- Purpose: an earthed shield that keeps drips off an open mains power supply inside a shaker. Water could come from above and from the rear.
- Datum: centre of the supply board's top face. The board is 101.6 × 50.8 × 1.6.
- Its parts rise to z 27 and reach y = ±25.4; the guard should stay 3 mm away from them.
- Four earthed brass pillars at (±47.6, ±22.2), top at z 30, with M3 threads.
- The 24 V plug at (−45, 0) goes in from above and must stay within reach.
- Room: fixed parts from y 33 to the rear; a moving plate sweeps above z 32.4 from y 27 to the rear.
- No load but its own weight and a ribbon cable taped on top.
- 2,000 a year.

The shield has to conduct, stay thin under the moving plate, and cover two sides. Bent aluminium sheet does it: 5052-H32, 0.91 mm, which takes a 1 mm inner radius.

The roof lies on the pillars at z 30, 3 mm over the tallest parts, and its top at z 30.9 leaves 1.5 mm under the moving plate. It is 106 mm wide, over 2 mm beyond the board at each end. Four 3.4 mm holes take M3 screws, which also earth it through the brass.

At the rear one bend turns the sheet down. The wall's inner face is at y 28.4, 3 mm behind the supply's parts, and it drops 33 mm, past the board's underside, so water running down it leaves below the board. Its outer face stays 3.7 mm clear of the fixed parts behind.

A notch in the left end, 15 mm deep and 28 mm wide, opens the roof over the 24 V plug. The notch is on the low-voltage side only, but left open it would let drips from above fall onto the plug and the last 12.8 mm of the board, and water there can creep to the mains side. So a polyester film of 26 × 36 mm, 0.25 mm thick, is stuck to the roof once the plug is in. It laps the notch by 8 mm at its inner edge and 4 mm at each side, and reaches 3 mm past the roof's end, where the plug's leads come out under it. Its sides end at y = ±18, 1.4 mm short of the 5.6 mm screw heads and 9 mm short of the moving plate's sweep. The film peels off to reach the plug, and a fresh one goes on afterwards.

The leads are still drawn straight up through the notch, where the film has to lie, so the wiring's designer is asked to bring them out under the film's free end and make them about 40 mm longer: past the film they first hang 10 mm lower and only then rise, so that water on them drips off there and doesn't run down to the plug. Until they are rerouted, the film can't close the notch and the guard doesn't keep the supply dry.

The model, in CadQuery, without the film, which is a part of its own:

```python
"""Supply guard. An earthed roof and rear wall between the mains supply and the wet side.

z = 0 is the roof's underside, on the pillars: 30 above the supply board's top face. x and y count from the board's centre.
"""

import cadquery as cq


def four(x, y, about=(0, 0)):
    return [(about[0] + i * x, about[1] + j * y) for j in (-1, 1) for i in (-1, 1)]


SUPPLY_HOLES = four(47.6, 22.2)
GUARD_W, GUARD_FRONT, GUARD_REAR, GUARD_DROP, GUARD_T, GUARD_R, GUARD_NOTCH = 106, -26, 28.4, 33, 0.91, 1, (15, 28)  # 3 clear of the supply, open over its 24 V plug, where a film is stuck on once the plug is in


def guard_openings():
    holes = cq.Workplane("XY").pushPoints(SUPPLY_HOLES).circle(1.7).extrude(GUARD_T)
    notch = (
        cq.Workplane("XY")
        .box(2 * GUARD_NOTCH[0], GUARD_NOTCH[1], GUARD_T, centered=(True, True, False))
        .edges("|Z")
        .fillet(4)
        .translate((-GUARD_W / 2, 0, 0))
    )
    return holes.union(notch)


rear = GUARD_REAR + GUARD_T
guard = (
    cq.Workplane("YZ")
    .polyline([(GUARD_FRONT, 0), (GUARD_REAR, 0), (GUARD_REAR, -GUARD_DROP), (rear, -GUARD_DROP), (rear, GUARD_T), (GUARD_FRONT, GUARD_T)])
    .close()
    .extrude(GUARD_W / 2, both=True)
)
for out in (0, GUARD_T):
    guard = guard.edges(cq.selectors.NearestToPointSelector((0, GUARD_REAR + out, out))).fillet(GUARD_R + out)
guard = guard.cut(guard_openings())

result = guard
```
